Once a setter has chosen the stroke of an air cylinder, the screwed stop sleeve must not creep under repeated blows. This nut locks it from behind.

- Rod: M8 x 0.75. At the full-stroke setting, 8 mm of it stand out behind the sleeve; the last 4 mm have spanner flats that should stay reachable.
- Sleeve: round end face, 12.5 mm in diameter.
- At the end of each outward stroke, nut and sleeve run into a well 20 mm in diameter.
- Jamming torque: 4 N m, with an open spanner, while the sleeve is held with another.
- It is loosened and tightened at every change of product, in a dry workshop.
- 1,500 a year.

Eight millimetres of rod, less 4 mm of flats, leave 4 mm for the nut. At 3.5 mm high it keeps the flats free, and the fine pitch still gives it more than four turns.

The hexagon is 11 mm across flats. Its corners stay under 13 mm, well clear of the 20 mm well, and at least 1.5 mm of metal remains round the thread. Jamming with 4 N m presses the nut on the sleeve with about 4/(0.2 x 0.008) = 2.5 kN.

Both faces have the same turned corners and chamfered thread mouths, so the nut can go on either way round. It is sawn from hexagon bar of free-cutting steel, turned, and zinc plated against rust.

The model, in FreeCAD:

```python
"""Lock nut."""

import FreeCAD as App
import Part
from FreeCAD import Vector
from math import cos, radians, sin, tan

BREAK = 0.2
TAIL_THREAD_D = 8
LOCK_AF, LOCK_H = 11, 3.5  # jammed on the sleeve with 4 N m


def section(*corners):
    """Half section of a round piece, from (diameter, z) corners."""
    points = [Vector(d / 2, 0, z) for d, z in corners]
    return Part.Face(Part.makePolygon(points + points[:1]))


def mouth(d, width, angle=45):
    """The chamfer of a hole's mouth at z = 0."""
    depth = width / tan(radians(angle))
    return Part.makeCone(d / 2, d / 2 + width, depth, Vector(0, 0, -depth))


def hexagon_blank(across, height, crown_d):
    """A hexagon on z = 0 whose corners are turned off at 30 degrees outside crown_d."""
    r = across / 2 / cos(radians(30))
    points = [Vector(r * cos(radians(a)), r * sin(radians(a)), 0) for a in range(0, 360, 60)]
    blank = Part.Face(Part.makePolygon(points + points[:1])).extrude(Vector(0, 0, height))
    corner_d = across / cos(radians(30)) + BREAK
    fall = (corner_d - crown_d) / 2 * tan(radians(30))
    turned = section(
        (0, 0), (crown_d, 0), (corner_d, fall),
        (corner_d, height - fall), (crown_d, height), (0, height),
    ).revolve(Vector(0, 0, 0), Vector(0, 0, 1), 360)
    return blank.common(turned)


nut = hexagon_blank(LOCK_AF, LOCK_H, LOCK_AF - BREAK)
nut = nut.cut(Part.makeCylinder(TAIL_THREAD_D / 2, LOCK_H))
chamfer = mouth(TAIL_THREAD_D, BREAK)
nut = nut.cut(chamfer.translated(Vector(0, 0, LOCK_H)))
nut = nut.cut(chamfer.mirror(Vector(0, 0, 0), Vector(0, 0, 1)))

result = nut.removeSplitter()
Part.show(result)
```
